- Task: keep grease in a ball bearing for life and dust out, standing still against a turning steel land.
- Datum: plane of the ball centres, heights outward.
- Land: radius 16.75, ground, up to 3,000 rpm; usable from height 3 to 7.
- Seat: a recess of radius 23 in the outer ring.
- Steel support below: at 5.2 from radius 21.7 outward, rising to 5.95 by radius 20.95, and ending at radius 18.3.
- Steel cover above: pressed down to 5.88 outside radius 22, and at 6.8 between radius 20 and 21.
- Lithium grease, up to 100 °C.
- 100,000 a year, two to a bearing.

Grease and 100 °C suit nitrile rubber, and a compression mould forms the whole ring at once. The mould parts away from the sealing edge, so no flash lies on it.

The section is 0.85 mm thick, 0.6 mm on the slope, and follows the step between support and cover. At the rim the cover leaves 0.68 mm, a squeeze of 20%, which seals and holds the rubber. An outer radius of 22.9 lets the recess centre it within 0.1 mm.

Inside radius 18.2 the lip leans 40° toward the balls, which helps to hold the grease in. Its free edge has a radius of 16.4, so the land stretches it by 0.35 mm and it keeps touching if the land runs slightly out. At 3,000 rpm it rubs at 5.3 m/s; heat and wear there need a test.

The model, in FreeCAD:

```python
"""Seal lip. Free: the cover squeezes its rim by a fifth, and the inner ring's land bends its lip toward the balls. Height 0 is the rim's underside, 5.2 above the ball centres."""

from math import cos, radians, sin, tan

import FreeCAD as App
import Part
from FreeCAD import Vector

LAND_R = 16.75
SHOULDER_R = 21.7
DISH = 0.75
LIP_T = 0.85
LIP_R = 22.9
LIP_ROOT_R, LIP_LEAN, LIP_STRETCH = 18.2, 40, 0.35


def dished(outer_r, z):
    """Corners of a seal layer's face, from its rim at height z inward and up the slope."""
    return [Vector(outer_r, 0, z), Vector(SHOULDER_R, 0, z), Vector(SHOULDER_R - DISH, 0, z + DISH)]


def lip_faces():
    """Corners of the free seal lip's inner and outer face, each from the rim to the tip."""
    lean, edge_r = radians(LIP_LEAN), LAND_R - LIP_STRETCH
    knee_r = LIP_ROOT_R - LIP_T * tan(lean / 2)
    edge_z = DISH + LIP_T - (knee_r - edge_r) * tan(lean)
    heel = Vector(edge_r + LIP_T * sin(lean), 0, edge_z - LIP_T * cos(lean))
    inner = [*dished(LIP_R, 0), Vector(LIP_ROOT_R, 0, DISH), heel]
    outer = [*dished(LIP_R, LIP_T), Vector(knee_r, 0, DISH + LIP_T), Vector(edge_r, 0, edge_z)]
    return inner, outer


under, over = lip_faces()
profile = Part.Face(Part.makePolygon([*over, *reversed(under), over[0]]))
lip = profile.revolve(Vector(0, 0, 0), Vector(0, 0, 1), 360)

result = lip
Part.show(result)
```
